A tall chain case on a robot's leg is open on the side that faces the crop. This part closes it. Positions are (across, up) from the wheel axle, in mm.

- The case's rim is 238 wide and runs from -117 to 640, with 50 × 50 cut off its bottom corners.
- A foam gasket 26 wide, 5 thick when free, lies on the rim's edge. The edge is only 6 thick; the other 20 of the foam reach inward round the posts, with nothing under them.
- Eight posts with M6 threads end 3.4 above the rim, at x = ±105 and y = -60, 157, 347 and 620.
- Inside, a turning shaft end comes within 6.4 of the lid's inner face.
- Branches and stones will knock it. It must keep the chain's oil in and wet grass out.
- It comes off whenever the chain is changed.
- 50 are needed a year.

The lid is a flat plate in the rim's outline, laser-cut from S235 and powder-coated. Nothing on it needs folding, and without a fold the gasket bears evenly right to the edge.

The posts decide how it seals. The screws pull the lid down until it stops on them, which leaves the foam at 3.4 of its 5 mm, squeezed by a third however hard a fitter turns the screws.

Between posts the lid has to hold the foam down by its own stiffness, over as much as 273 mm. I take 3 mm sheet, which is eight times as stiff as 1.5 mm. To bend it the 6.4 mm to the turning shaft takes at least twice the push, but less than eight times, since a sheet bent by more than its own thickness also stretches. Round the bottom the foam runs some 285 mm from post to post, and up to 57 mm below them. How well that stretch and the longest span seal is still to be tested.

The eight holes are 6.6 mm. The corners are rounded to 14 mm, like the bends of the rim, so no sharp corner faces the vines.

The model, in FreeCAD:

```python
"""Case lid."""

import FreeCAD as App
import Part
from FreeCAD import Vector

PLATE_T = 6
CASE_W = 238
CASE_BELOW = 117
CASE_ABOVE = 640
CASE_CORNER = 50
CASE_BEND = 8
LID_T = 3
BOSSES = [(k * (CASE_W / 2 - 14), z) for k in (-1, 1) for z in (-60, 157, 347, 620)]
CLEAR = {3: 3.4, 4: 4.5, 5: 5.5, 6: 6.6, 8: 9, 10: 11, 12: 13, 14: 15, 16: 17, 20: 20.5, 32: 32.5}


def drill(shape, d, places, depth):
    """Holes that go in at each place, against its z."""
    return shape.cut([Part.makeCylinder(d / 2, depth, place, Vector(0, 0, -1)) for place in places])


def case_path():
    """One half of the chain case's outline, from the bottom to the top."""
    x, low = CASE_W / 2, -CASE_BELOW
    return [(0, low), (x - CASE_CORNER, low), (x, low + CASE_CORNER), (x, CASE_ABOVE), (0, CASE_ABOVE)]


def case_outline():
    half = case_path()[1:-1]
    points = [Vector(x, y, 0) for x, y in half + [(-x, y) for x, y in half[::-1]]]
    return Part.Face(Part.makePolygon(points + points[:1]))


lid = case_outline().extrude(Vector(0, 0, LID_T))
corners = [e for e in lid.Edges if e.BoundBox.ZLength > LID_T / 2]
lid = lid.makeFillet(CASE_BEND + PLATE_T, corners)
lid = drill(lid, CLEAR[6], [Vector(*at, LID_T) for at in BOSSES], LID_T)

result = lid
Part.show(result)
```
